The base carries the lower tier of a two-tier patch panel and supports the removable tray above. Datum: bottom centre of the panel's front face; y back, z up.

- Front plate: rear face at y = 1.5; bottom flange with its top at z = 1.5, reaching y = 10, with a 3.1 mm notch ending round x = 0, y = 6.5; top flange with its underside at z = 42.15, also reaching y = 10.
- Three boards, 130 mm wide, centred at x = 0 and ±142.4, y = 5 to 64. Pads under them rest at z = 1.725. M3 screws at ±31.8, y = 39 and ±55.65, y = 60 from each centre.
- Tray: 434 mm wide, underside at z = 20.525, slides out rearward. Two M4 spacers, 10 mm long, join it at x = ±216, y = 95; their tops are at z = 16.325.
- 24 cables tied at the rear; one M4 earth point, a self-clinching stud in a 4 mm hole, which also earths the tray through the spacers.
- Loads: 100 N down on any terminal, y = 26 to 54, on either tier; 50 N of cables.
- Within 450 mm wide, 115 mm deep. 20,000 a year.

One sheet can do all of this if it is folded well, so I take 1.2 mm DC01 from a progressive die, weld it to the plate and powder coat it. The M3 threads are masked, and so is the shelf round the earth point and the spacers' holes, on both faces: the earth path needs bare steel there.

The front edge laps the plate's flange, then joggles down to put the deck at z = 1.725. A half-sheared 3 mm stud drops into the notch and places it for welding. The side walls end in feet 12 mm wide against the plate, with gussets up to z = 41 that brace the plate against the loads behind it.

A flat deck this wide would sag under the tool, so a rib folded up to z = 12.6 crosses it behind the boards. Ledges folded in from the walls pass 0.15 mm under the tray, a gap that the two powder coats fill. Two struts, 9 mm wide, rise in the 12.4 mm gaps between boards to back its middle.

Collars 1.1 mm high give the M3 screws 2.3 mm of thread. The shelf lies at z = 6.325 for the spacers and ends in 24 T-shaped tabs for ties.

The model, in CadQuery:

```python
"""Base."""

from math import radians, tan
import cadquery as cq

PANEL_H = 43.65
PANEL_D = 102
PLATE_T = 1.5
FLANGE_D = 10
BLOCK_PITCH, TIER_PITCH, PORT_PITCH, PORTS = 142.4, 20, 15.9, 8
STUB_D, STUB_H, STUB_Y = 3, 0.7, 6.5  # a half-shear in the base, in a notch of the bottom flange, locates it for welding
NOSE_H = 13
BOARD_T = 1.6
SCREW_Y = (39, 60)
PAD_T = 2
TRAY_T, TRAY_R, DECK_W = 1.2, 0.6, 434
STEP = 4.2
SHELF_W, SHELF_Y, CORNER_R = 441, 83, 1
TABS, TAB_PITCH, TAB_HEAD, TAB_GAP, TIE_SLOT = 24, 16, 5, 2, (10, 3)
TIE_HOLE, TIE_SPAN, TIE_Y = (3, 2.5), 6, 87
TAP_H = 1.1  # tapped collars for the boards' screws
POST_X, POST_Y = 216, 95
POST_L = 10
POST_HOLE = 4.5
SIDE_GAP, SIDE_Y, SIDE_Z = 0.6, (15, 65), 24.5
FOOT_W, FOOT_Z, GUSSET_Y = 12, (4, 41), 39
LAP_Y, JOGGLE_Y, JOGGLE_ANGLE = 2.5, 11, 20  # its front edge lies on the plate's bottom flange
RIB_Y, RIB_Z = (67.5, 73.5), 12  # a beam from wall to wall behind the boards
LEDGE_W, LEDGE_Y, LEDGE_GAP, LANCE_Z = 7, (17, 58), 0.15, (12.5, 21.6)  # the tray slides on these; the powder coat fills the gap
STRUT_W, STRUT_Y, STRUT_GAP, LANCE, LANCE_Y = 9, (55, 60), 0.3, 1.5, (36, 62)  # two struts back the tray
EARTH_X = -204
M3 = 3
M4 = 4


def row(count, pitch):
    return [(i - (count - 1) / 2) * pitch for i in range(count)]


BLOCK_X = row(3, BLOCK_PITCH)
PORT_X = row(PORTS, PORT_PITCH)
WEB_X = row(PORTS - 1, PORT_PITCH)
FRONT_SCREWS = [(x, SCREW_Y[0]) for x in (WEB_X[1], WEB_X[-2])]
BOARD_SCREWS = FRONT_SCREWS + [(x, SCREW_Y[1]) for x in (PORT_X[0], PORT_X[-1])]
TAB_GAPS, TIE_X = row(TABS + 1, TAB_PITCH), row(TABS + 2, TAB_PITCH)
BETWEEN_X = row(2, BLOCK_PITCH)  # between the boards
TAPS = [(bx + x, y) for bx in BLOCK_X for x, y in BOARD_SCREWS]
TIER_Z = [(PANEL_H - NOSE_H) / 2 + z for z in row(2, TIER_PITCH)]  # top faces of the boards
LOW_Z, HIGH_Z = (z - BOARD_T - PAD_T for z in TIER_Z)  # top faces of the decks
POST_Z = HIGH_Z - STEP - TRAY_T - POST_L  # top face of the base's shelf
SIDE_X = DECK_W / 2 + SIDE_GAP + TRAY_T  # outer faces of the side walls
NECK_X = SIDE_X - 2 * TRAY_T - TRAY_R


def both_sides(points):
    """The corners of a symmetric outline, from those of its right half."""
    return points + [(-x, y) for x, y in reversed(points)]


def sheet_section(plane, points, t, r):
    """The section of a bent sheet, from the corners of its middle line."""
    section = plane
    for line in (points, points[::-1]):  # up one face of the sheet and back along the other
        corners = [cq.Vector(*p) for p in line]
        ways = [(b - a).normalized() for a, b in zip(corners, corners[1:])]
        sides = [cq.Vector(-w.y, w.x) * (t / 2) for w in ways]
        start, end = corners[0] + sides[0], corners[-1] + sides[-1]
        section = section.moveTo(start.x, start.y) if line is points else section.lineTo(start.x, start.y)
        for i, corner in enumerate(corners[1:-1]):
            reach = (r + t / 2) * tan(ways[i].getAngle(ways[i + 1]) / 2)
            a = corner - ways[i] * reach + sides[i]
            b = corner + ways[i + 1] * reach + sides[i + 1]
            section = section.lineTo(a.x, a.y).tangentArcPoint((b.x, b.y), relative=False)
        section = section.lineTo(end.x, end.y)
    return section.close()


MID = TRAY_T / 2
BASE_Z, LAP_Z, SHELF_Z, SIDE_MID = LOW_Z - MID, PLATE_T + MID, POST_Z - MID, SIDE_X - MID
LEDGE_Z, STRUT_Z = (HIGH_Z - TRAY_T - gap - MID for gap in (LEDGE_GAP, STRUT_GAP))
BASE_LINE = [(LAP_Y, LAP_Z), (JOGGLE_Y, LAP_Z), (JOGGLE_Y + (LAP_Z - BASE_Z) / tan(radians(JOGGLE_ANGLE)), BASE_Z),
             (RIB_Y[0], BASE_Z), (RIB_Y[0], RIB_Z), (RIB_Y[1], RIB_Z), (RIB_Y[1] + RIB_Z - SHELF_Z, SHELF_Z), (PANEL_D, SHELF_Z)]
STRUT_LINE = [(SIDE_Y[1], BASE_Z), (STRUT_Y[1], BASE_Z), (STRUT_Y[1], STRUT_Z), (STRUT_Y[0], STRUT_Z)]
SIDE_LINE = [(NECK_X, BASE_Z), (SIDE_MID, BASE_Z), (SIDE_MID, FOOT_Z[0])]
LEDGE_LINE = [(SIDE_MID, SIDE_Z), (SIDE_MID, LEDGE_Z), (SIDE_X - LEDGE_W, LEDGE_Z)]
FOOT_LINE = [(SIDE_MID, SIDE_Y[1]), (SIDE_MID, LAP_Z), (SIDE_X - FOOT_W, LAP_Z)]
SIDE_TOP = [(FLANGE_D, FOOT_Z[1]), (GUSSET_Y, SIDE_Z), (SIDE_Y[1], SIDE_Z)]  # (y, z): a gusset under the top flange, then low
TEE = [(TAB_GAP / 2, 0), (TAB_GAP / 2, -TAB_HEAD), (TIE_SLOT[0] / 2, -TAB_HEAD), (TIE_SLOT[0] / 2, -TAB_HEAD - TIE_SLOT[1])]


def deck():
    """A deck with its cable shelf, and tapped collars on its top face."""
    tee = (
        cq.Workplane("XY")
        .polyline(both_sides([(TAB_HEAD, TAB_GAP), (TAB_HEAD, 0), *TEE]))
        .close()
        .extrude(PANEL_H)
        .edges("|Z")
        .filter(lambda e: e.Center().y < -TAB_GAP or abs(e.Center().x) < TAB_GAP)
        .fillet(CORNER_R)
    )
    # these leave a T-tab for each cable's tie
    tees = cq.Workplane("XY").pushPoints([(x, PANEL_D) for x in TAB_GAPS]).eachpoint(tee.val())
    ties = (
        cq.Workplane("XY")
        .pushPoints([(x + dx, TIE_Y) for x in TIE_X for dx in row(2, TIE_SPAN)])
        .rect(*TIE_HOLE)
        .extrude(PANEL_H)
        .edges("|Z")
        .fillet(MID)
    )
    plan = (
        cq.Workplane("XY")
        .polyline(both_sides([(NECK_X, LAP_Y), (NECK_X, SHELF_Y), (SHELF_W / 2, SHELF_Y), (SHELF_W / 2, PANEL_D)]))
        .close()
        .extrude(PANEL_H)
        .edges("|Z")
        .fillet(CORNER_R)
        .cut(tees)
        .cut(ties)
        .pushPoints([(-POST_X, POST_Y), (POST_X, POST_Y)])
        .circle(POST_HOLE / 2)
        .cutBlind(PANEL_H)
        .pushPoints(TAPS)
        .circle(M3 / 2)
        .cutBlind(PANEL_H)
    )
    collars = cq.Workplane("XY", origin=(0, 0, LOW_Z)).pushPoints(TAPS).circle((M3 + TRAY_T) / 2).extrude(TAP_H)
    sheet = sheet_section(cq.Workplane("YZ"), BASE_LINE, TRAY_T, TRAY_R).extrude(SHELF_W / 2, both=True)
    return sheet.union(collars).intersect(plan)


def side_wall():
    lance = (
        cq.Workplane("YZ")
        .center(sum(LEDGE_Y) / 2, sum(LANCE_Z) / 2)
        .rect(LEDGE_Y[1] - LEDGE_Y[0] + 2 * LANCE, LANCE_Z[1] - LANCE_Z[0])
        .extrude(SHELF_W)
        .edges("|X")
        .fillet(MID)
    )
    outline = (
        cq.Workplane("YZ")
        .polyline([(0, FOOT_Z[0]), (SIDE_Y[1], FOOT_Z[0]), *SIDE_TOP[::-1], (0, FOOT_Z[1])])
        .close()
        .extrude(SHELF_W)
        .edges("|X")
        .filter(lambda e: e.Center().y > CORNER_R and e.Center().z > FOOT_Z[0] + CORNER_R)
        .fillet(CORNER_R)
        .cut(lance)
    )
    side = (
        sheet_section(cq.Workplane("XY"), FOOT_LINE, TRAY_T, TRAY_R)
        .extrude(PANEL_H)
        .intersect(outline)
        .faces("<X")
        .edges("|Y")
        .fillet(CORNER_R)
    )
    for line, (start, end) in ((SIDE_LINE, SIDE_Y), (LEDGE_LINE, LEDGE_Y)):
        plane = cq.Workplane("XZ", origin=(0, end, 0))
        side = side.union(sheet_section(plane, line, TRAY_T, TRAY_R).extrude(end - start))
    return side


side = side_wall()
base = deck().union(side).union(side.mirror("YZ"))

windows = (
    cq.Workplane("XY")
    .pushPoints([(x, sum(LANCE_Y) / 2) for x in BETWEEN_X])
    .rect(STRUT_W + 2 * LANCE, LANCE_Y[1] - LANCE_Y[0])
    .extrude(POST_Z)
    .edges("|Z")
    .fillet(MID)
)
earth = cq.Workplane("XY").center(EARTH_X, POST_Y).circle(M4 / 2).extrude(POST_Z)
base = base.cut(windows).cut(earth)

for x in BETWEEN_X:
    plane = cq.Workplane("YZ", origin=(x, 0, 0))
    base = base.union(sheet_section(plane, STRUT_LINE, TRAY_T, TRAY_R).extrude(STRUT_W / 2, both=True))

# the half-shear
stub = cq.Workplane("XY", origin=(0, STUB_Y, PLATE_T - STUB_H)).circle(STUB_D / 2).extrude(STUB_H)
base = base.union(stub).cut(stub.translate((0, 0, TRAY_T)))

result = base
```
